- Upper half of a transmitter, 184 wide. Millimetres: x = 0 middle, +y ahead, z = 0 seam.
- Sticks pivot at (±47.3, −2.5, −2): ball skirts of radius 18, 7 thick stems, at least 20° each way. Their units stop at 30°.
- Trim keys: four curved pairs, 5.4 wide, radius 28, ±16.8°, flanged below. Middles (∓22.2, −13.4), bulging toward −15.5° and 195.5°; (∓49.5, −33.1), toward −95.5° and −84.5°.
- Lamps: 3 across at (±22.2, 12).
- Board: top z = −8.5, screws 1.7 at (±32, −30), (±66, −21), (±26.7, 7.7).
- Phone holder: 28 wide, leaves at the front; ears at z = −4.2, screws (±16.6, 7). Its rail, 24.8 wide, top z = 3, lifts with 6 N. Shut, its head stands from y = 28.8 and its flap reaches back to y = 15.8; as it is raised, the flap turns as low as z = 11.9. Its spring hooks on a peg 2.2 thick at (0, −29.4), top z = 3.2.
- Lower shell: lip 0.9 thick, 1.1 high, 1 inside the outline; screws 2.2 at (±68, −68), (±39, 20).
- Slider neck 9 × 1.8 at y = −42.6, moving 2.5.
- 1 m falls; 30,000 a year.

Everything the player touches passes through this piece, so it locates the other parts too. It is an ABS moulding with 1.4 mm walls, parted at the rim; shut-offs form the openings.

- Each stick has a domed floor of 20 mm radius and 1.5 mm wall, which leaves 0.5 mm over the skirt. The 23.4 mm square window stops the 7 mm stem at 25.7°, so the case takes a hard push.
- The key slots leave 0.3 mm all round. Level seats under them give the flanges a flat stop in the curved shell, and lead-ins help the keys and lamps enter.
- Posts hang from the deck to the board and to the holder's ears. All are screwed from the open side, with the shell face down.
- Two ribs end at z = 3.2, 0.2 mm above the phone holder's rail, and hold it down when a phone levers it up.
- A rebate at the rim takes the lower shell's lip.

CAD program (CadQuery, mm):

```python
"""Top shell."""

import math
import cadquery as cq

DRAFT = 1  # on the slider's bay and the screw posts
CORE_DRAFT = 0.5  # on the ribs, the post over the spring's peg and the phone holder's opening
SMALL_PILOT = 1.35
LARGE_PILOT = 1.75
TX_WALL, TX_RIM_WALL = 1.4, 2
TX_TOP = 14
TX_FULLNESS = 0.6
TX_RIM = [(0, -44), (14, -44), (26, -44.3), (33.5, -46.8), (38.5, -52), (42.7, -60.7), (46.6, -71), (50.9, -81), (57.3, -89.2), (64, -93.7), (71, -95),
          (80, -91.5), (86, -84.7), (90, -75), (91.8, -64), (91.2, -49.7), (88.8, -35), (84.6, -18.7), (79.2, -3), (73.8, 9), (69.5, 16), (64, 19),
          (52, 24), (41, 27.5), (28, 30), (14, 30.5), (0, 30.5)]
TX_DECK = [(0, -20), (12, -20), (21, -21.5), (28, -24.5), (35, -28), (41.5, -31.5), (47, -34.5), (52, -37), (56, -39), (59, -40), (61.5, -40.5),
           (63.5, -39.5), (65, -37.5), (66, -34.5), (66.5, -30.5), (67, -25), (67, -18.5), (67, -11), (66.5, -3), (65, 5), (63, 11), (59.5, 14),
           (50.5, 18), (40, 21.5), (27, 23.5), (14, 24), (0, 24)]
CREASE_Y, CREASE_SLOPE = 17.6, 7
NOSE_W = 57.4
NOSE_ROOT = 20
NOSE_END = 34.2
NOSE_ARCH = 2.2
LIP_W, LIP_H = 0.9, 1.1
SHELL_SCREWS = [(s * x, y) for x, y in ((68, -68), (39, 20)) for s in (-1, 1)]
BOSS_D = 4.4
TX_POST_D = 4.3
STICKS = [(-47.3, -2.5), (47.3, -2.5)]
PIVOT_Z = -2
WELL_R, WELL_FLOOR_R, WELL_RIM_W, WELL_RIM_H, WELL_BLEND = 18, 16.4, 1.5, 0.8, 1.6
CUPOLA_R, CUPOLA_WALL = 20, 1.5  # the domed floor of the well
STICK_WINDOW, STICK_WINDOW_R = 23.4, 5
TICK_W, TICK_DEEP = 0.6, 0.2
MODULE_PIVOT = 6.5
KEY_ARC_R, KEY_ARC, KEY_W, KEY_GAP = 28, 16.8, 5.4, 0.3
KEY_COLLAR = 1.8
KEY_FLANGE = 1
LEAD_IN = 0.6  # of the keys' slots and the lamps' holes
KEY_PAIRS = [(-22.2, -13.4, -15.5), (22.2, -13.4, 195.5), (-49.5, -33.1, -95.5), (49.5, -33.1, -84.5)]  # middle, and the way its arc bulges
LAMPS = [(-22.2, 12), (22.2, 12)]
LAMP_D = 3
SLIDER_TRAVEL = 2.5
SLIDER_BAY_W, SLIDER_BAY_Y, SLIDER_BACK = 22, -42.6, 1.4
SLIDER_NECK_W, SLIDER_NECK_T = 9, 1.8
SLIDER_SLOT = (SLIDER_NECK_W + SLIDER_TRAVEL + 0.8, SLIDER_NECK_T + 0.4)  # lets the slider make its whole travel
CLIP_W = 28
CLIP_NEAR = 15.3
CLIP_SEAT = 11
CLIP_TOP = 17.5
CLIP_PIN_Y = 26.5
CLIP_PIN_Z = 15.2
CLIP_BAR_Y = CLIP_PIN_Y + CLIP_TOP - CLIP_PIN_Z
CLIP_WALL = 1.4
CLIP_PLAY = 0.2
CLIP_TAIL = -31.6
CLIP_MOUTH = CLIP_BAR_Y - CLIP_PLAY
BED_Z = 3
ARM_LOW = -2.6
RAIL_FLOOR, RAIL_FLOOR_T = ARM_LOW - CLIP_PLAY, 1.2
BASE_FLOOR = RAIL_FLOOR - RAIL_FLOOR_T - CLIP_PLAY
RAIL_W = CLIP_W - 2 * (CLIP_WALL + CLIP_PLAY)
ANCHOR_Y = -29.4
ANCHOR_D = 2.2
CLIP_SCREWS = [(-16.6, 7), (16.6, 7)]
TX_BOARD_TOP = PIVOT_Z - MODULE_PIVOT
TX_BOARD_POSTS = [(s * x, y) for x, y in ((32, -30), (66, -21), (26.7, 7.7)) for s in (-1, 1)]


def polar(radius, angle):
    return radius * math.cos(math.radians(angle)), radius * math.sin(math.radians(angle))


def drafted(bottom_d, height, draft=CORE_DRAFT):
    """Radii and height of a post or pin that narrows as it rises."""
    return bottom_d / 2, bottom_d / 2 - height * math.tan(math.radians(draft)), height


def flared(width, depth, height, draft=CORE_DRAFT):
    """A sharp-cornered block that widens as it rises."""
    grow = 2 * height * math.tan(math.radians(draft))
    return cq.Workplane().rect(width, depth).workplane(offset=height).rect(width + grow, depth + grow).loft(ruled=True)


def at_points(points, z, solid):
    """Copies of a solid at the points, on the level z."""
    return cq.Workplane(origin=(0, 0, z)).pushPoints(points).eachpoint(lambda loc: solid.moved(loc))


def cylinders(points, z, radius, height):
    return cq.Workplane(origin=(0, 0, z)).pushPoints(points).circle(radius).extrude(height)


def posts(points, tip_z):
    """Screw posts that hang from the ceiling."""
    root_z = ceiling + 0.5
    return at_points(points, root_z, cq.Solid.makeCone(*drafted(TX_POST_D, root_z - tip_z, DRAFT), dir=cq.Vector(0, 0, -1)))


def above(plane, offset=0):
    """A block that covers all of the body above a plane."""
    return cq.Workplane(plane).workplane(offset=offset).box(300, 300, 50, centered=(True, True, False))


def inside_of(half, wall):
    """A half outline moved in by wall."""
    ends = [(-half[1][0], half[1][1]), *half, (-half[-2][0], half[-2][1])]
    ways = [(cq.Vector(*b) - cq.Vector(*a)).normalized() for a, b in zip(ends, ends[2:])]
    return [(x - way.y * wall, y + way.x * wall) for (x, y), way in zip(half, ways)]


def contour(half, z):
    """A closed level line of the body through one half's points."""
    steps = [math.dist(a, b) for a, b in zip(TX_RIM, TX_RIM[1:])]
    ways = [cq.Vector(half[1][0] / steps[0], 0, 0), cq.Vector(-half[-2][0] / steps[-1], 0, 0)]
    right = cq.Edge.makeSpline([cq.Vector(x, y, z) for x, y in half], ways, parameters=[sum(steps[:k]) for k in range(len(half))], scale=False)
    return cq.Wire.assembleEdges([right, right.mirror("YZ")])


def tx_body(crown, height, wall=0):
    """One half of the body, rounded from the seam to its flat crown; with wall, the room inside."""
    crown, height = inside_of(crown, wall / 3), height - wall
    levels = []
    for t in (0, 0.12, 0.26, 0.42, 0.6, 0.8, 1):
        a, b, c = 3 * (1 - t) ** 2 * t, 3 * (1 - t) * t * t, t ** 3
        run, rise = 0.04 * a + (1 - TX_FULLNESS) * b + c, TX_FULLNESS * a + 0.98 * b + c
        rim = inside_of(TX_RIM, max(wall, TX_RIM_WALL - 3 * run) if wall else 0)  # the wall swells to the rebate at the seam
        levels.append(contour([(x + (u - x) * run, y + (v - y) * run) for (x, y), (u, v) in zip(rim, crown)], height * rise))
    return cq.Workplane(obj=cq.Solid.makeLoft(levels))


def nose(height, roof, wall=0):
    arch_r = (NOSE_W ** 2 / 4 + NOSE_ARCH ** 2) / (2 * NOSE_ARCH)
    arch_y = NOSE_END + NOSE_ARCH - arch_r
    half_w, r = NOSE_W / 2 - wall, arch_r - wall
    corner_y = arch_y + math.sqrt(r ** 2 - half_w ** 2)
    block = (
        cq.Workplane()
        .moveTo(-half_w, NOSE_ROOT)
        .lineTo(half_w, NOSE_ROOT)
        .lineTo(half_w, corner_y)
        .threePointArc((0, arch_y + r), (-half_w, corner_y))
        .close()
        .extrude(height - wall, taper=2)
        .cut(above(roof, -wall))
    )
    return block if wall else block.faces(">Z").edges().fillet(1)


def keys(z, height, margin=0.0, taper=0):
    """The four pairs of trim keys, grown by margin; the arc of a pair bulges toward its own +x."""
    half = KEY_W / 2 + margin
    outer, inner = KEY_ARC_R + half, KEY_ARC_R - half
    tip_r, tip_angle = math.hypot(KEY_ARC_R, half), KEY_ARC + math.degrees(math.atan2(half, KEY_ARC_R))
    pair = (
        cq.Workplane(origin=(-KEY_ARC_R, 0, z))
        .moveTo(*polar(outer, -KEY_ARC))
        .threePointArc((outer, 0), polar(outer, KEY_ARC))
        .threePointArc(polar(tip_r, tip_angle), polar(inner, KEY_ARC))
        .threePointArc((inner, 0), polar(inner, -KEY_ARC))
        .threePointArc(polar(tip_r, -tip_angle), polar(outer, -KEY_ARC))
        .close()
        .extrude(height, taper=taper)
        .val()
    )
    return cq.Workplane().newObject([pair.moved(cq.Location((x, y, 0), (0, 0, 1), angle)) for x, y, angle in KEY_PAIRS])


def slider_bay(inner):
    """The notch in which the slider runs, or, with inner, the wall behind it."""
    grow = SLIDER_BACK * inner
    return flared(SLIDER_BAY_W + 2 * grow, 6, TX_TOP, DRAFT).translate((0, SLIDER_BAY_Y + grow - 3, 0))


def clip_notch(z, height, near, wall=0):
    """The opening of the nose in which the phone holder lies; with wall, the walls round it too."""
    return flared(CLIP_W + 2 * (CLIP_PLAY + wall), NOSE_END, height).translate((0, near - wall + NOSE_END / 2, z))


ceiling = TX_TOP - TX_WALL
crease = cq.Plane(origin=(0, CREASE_Y, TX_TOP), xDir=(1, 0, 0), normal=(0, *polar(1, 90 - CREASE_SLOPE)))

rebate = cq.Solid.extrudeLinear(contour(inside_of(TX_RIM, LIP_W), 0), [], cq.Vector(0, 0, LIP_H + 0.1))
# ribs that keep the holder's rail down, and a post that shuts in the spring's hook
ribs = at_points(
    [(s * (RAIL_W - CLIP_WALL) / 2, (CLIP_MOUTH + CLIP_TAIL) / 2) for s in (-1, 1)],
    BED_Z + CLIP_PLAY,
    flared(1, CLIP_MOUTH - CLIP_TAIL, TX_TOP).val(),
)
hook_post = cq.Workplane(origin=(0, ANCHOR_Y, BED_Z + CLIP_PLAY)).circle(ANCHOR_D / 2).extrude(TX_TOP, taper=-CORE_DRAFT)
room = (
    tx_body(TX_DECK, TX_TOP, TX_WALL)
    .cut(above(crease, -TX_WALL))
    .union(nose(TX_TOP, crease, TX_WALL))
    .union(cq.Workplane(obj=rebate))
    .cut(slider_bay(True))
    .cut(clip_notch(CLIP_SEAT - TX_WALL, TX_TOP, CLIP_NEAR - CLIP_PLAY, TX_WALL))
    .cut(clip_notch(0, TX_TOP, CLIP_MOUTH, TX_WALL))
    .cut(ribs)
    .cut(hook_post)
    .cut(at_points(SHELL_SCREWS, 0, cq.Solid.makeCone(BOSS_D / 2, BOSS_D / 2 + 0.3, TX_TOP)))
)

floor_z, under_r = PIVOT_Z + math.sqrt(CUPOLA_R ** 2 - WELL_FLOOR_R ** 2), CUPOLA_R - CUPOLA_WALL
under_z, rim = PIVOT_Z + math.sqrt(under_r ** 2 - (WELL_FLOOR_R - 0.6) ** 2), WELL_R + WELL_RIM_W
window = (
    cq.Workplane(origin=(0, 0, floor_z - 1))
    .box(STICK_WINDOW, STICK_WINDOW, CUPOLA_R, centered=(True, True, False))
    .edges("|Z")
    .fillet(STICK_WINDOW_R)
)
# ticks at the stick's middle
tick_l = 2 * WELL_FLOOR_R - 1.6
ticks = (
    cq.Workplane()
    .box(tick_l, TICK_W, CUPOLA_R, centered=(True, True, False))
    .union(cq.Workplane().box(TICK_W, tick_l, CUPOLA_R, centered=(True, True, False)))
    .cut(cq.Workplane().sphere(CUPOLA_R - TICK_DEEP).rotate((0, 0, 0), (0, 0, 1), 45))
    .translate((0, 0, PIVOT_Z))
)
well = (
    cq.Workplane("XZ")
    .moveTo(WELL_FLOOR_R, floor_z)
    .lineTo(WELL_R, TX_TOP + WELL_RIM_H)
    .lineTo(rim - 0.3, TX_TOP + WELL_RIM_H)
    .sagittaArc((rim + WELL_BLEND, TX_TOP - 0.4), -0.2)
    .lineTo(rim + 0.3, ceiling + 0.4)
    .lineTo(WELL_FLOOR_R + 1.2, under_z)
    .lineTo(WELL_FLOOR_R - 0.6, under_z)
    .radiusArc((0, PIVOT_Z + under_r), -under_r)
    .lineTo(0, PIVOT_Z + CUPOLA_R)
    .radiusArc((WELL_FLOOR_R, floor_z), CUPOLA_R)
    .close()
    .revolve(360, (0, 0, 0), (0, 1, 0))
    .cut(window)
    .edges("%CIRCLE and >Z")
    .fillet(0.5)
    .cut(ticks)
)

shell = (
    tx_body(TX_DECK, TX_TOP)
    .cut(above(crease))
    .union(nose(TX_TOP, crease))
    .cut(room)
    .cut(cylinders(STICKS, ceiling - 1.5, WELL_R + 0.3, 3 * TX_WALL))
)
for x, y in STICKS:
    shell = shell.union(well.translate((x, y, 0)))
shell = (
    shell
    .union(keys(TX_TOP - 1, 1.4, KEY_COLLAR + 0.6, taper=40))
    .cut(keys(ceiling - 1, 3 * TX_WALL, KEY_GAP))
    .cut(cylinders(LAMPS, ceiling - 1, LAMP_D / 2 + 0.15, 3 * TX_WALL))
    .cut(keys(ceiling, LEAD_IN, KEY_GAP + LEAD_IN / 2, taper=30))
    .cut(at_points(LAMPS, ceiling, cq.Solid.makeCone(LAMP_D / 2 + 0.1 + LEAD_IN, LAMP_D / 2 + 0.1, LEAD_IN)))
    .cut(keys(ceiling - TX_WALL, TX_WALL, KEY_FLANGE + KEY_GAP))  # level seats for the keys' flanges
    .cut(clip_notch(0, TX_TOP + 1, CLIP_MOUTH))
    .cut(clip_notch(CLIP_SEAT, 2 * TX_WALL + 1, CLIP_NEAR - CLIP_PLAY))
    .cut(clip_notch(0, BED_Z + CLIP_PLAY, CLIP_NEAR))
    .union(posts(CLIP_SCREWS, BASE_FLOOR))
    .cut(cylinders(CLIP_SCREWS, BASE_FLOOR, SMALL_PILOT / 2, 5.5))
    .cut(slider_bay(False))
    .cut(cq.Workplane(origin=(0, SLIDER_BAY_Y, 0)).box(SLIDER_SLOT[0], 4, SLIDER_SLOT[1]))
    .union(posts(TX_BOARD_POSTS, TX_BOARD_TOP))
    .cut(cylinders(TX_BOARD_POSTS, TX_BOARD_TOP, SMALL_PILOT / 2, 5.5))
    .cut(cylinders(SHELL_SCREWS, 0, LARGE_PILOT / 2, 8))
)

result = shell
```
